The main working face of a router table, on which boards and a miter gauge slide all day.

Datum: the top's centre; x along the long side, y to the rear.

- It is carried by an MDF core with wooden edging, 762 x 560 mm, corner radius 19 mm.
- A groove for the miter track crosses the top from end to end. Its rear wall is at y = -177.8, and this face covers everything behind it.
- The router plate lies flush in a recess at the centre, 296.3 x 184.3 mm with 6.15 mm corners. Board ends must not catch there or at the track.
- The gauge enters from the right end, where its sole may hang 0.4 mm low. It must ride up without a knock.
- Damp air, wood dust, glue and dropped wrenches.
- 200 a year.

Sliding wood, damp and glue call for a hard, closed face. I use phenolic laminate 2 mm thick, cemented to the core. The thickness leaves room for a bevel with a straight edge under it.

The bevel is 1 mm and runs round the outer rim only. It lifts a sole that hangs 0.4 mm low, and takes the sharp edge away from hands. The edges at the recess and the track stay square: a bevel there would widen the gap that a board's corner has to cross.

The sheet covers 762 x 457.8 mm, from the groove's rear wall to the rear edge, with two 19 mm corners and the plate's window cut through. It is bonded on oversize. Outline, window and groove edge are then routed together with the core, in one set-up, so that laminate and recess walls line up without any fitting by hand.

CAD program (CadQuery, mm):

```python
"""Upper laminate: the main field, behind the miter track. The strip in front of the track is a separate piece."""

import cadquery as cq

ABOVE = (True, True, False)
TOP_W, TOP_D, TOP_R, TOP_BEVEL = 762, 560, 19, 1
LAMINATE = 2
PLATE_W = 296
PLATE_D = 184
PLATE_R = 6
PLATE_PLAY = 0.15
TRACK_Y = -194
TRACK_W = 31.8
GROOVE_W = TRACK_W + 0.6
GROOVE_REAR = TRACK_Y + GROOVE_W / 2


def recess():
    """The plate's outline with its play."""
    return (
        cq.Sketch()
        .rect(PLATE_W + 2 * PLATE_PLAY, PLATE_D + 2 * PLATE_PLAY)
        .vertices()
        .fillet(PLATE_R + PLATE_PLAY)
        .reset()
    )


def laminate(window):
    """Lies with its outer face up."""
    return (
        cq.Workplane("XY")
        .box(TOP_W, TOP_D, LAMINATE, centered=ABOVE)
        .edges("|Z")
        .fillet(TOP_R)
        .faces(">Z")
        .edges()
        .chamfer(TOP_BEVEL)
        .cut(cq.Workplane("XY").placeSketch(window).extrude(LAMINATE))
    )


front = GROOVE_REAR
rear = TOP_D / 2

field = cq.Workplane("XY", origin=(0, (front + rear) / 2, 0)).box(
    TOP_W, rear - front, LAMINATE, centered=ABOVE
)

result = laminate(recess()).intersect(field)
```
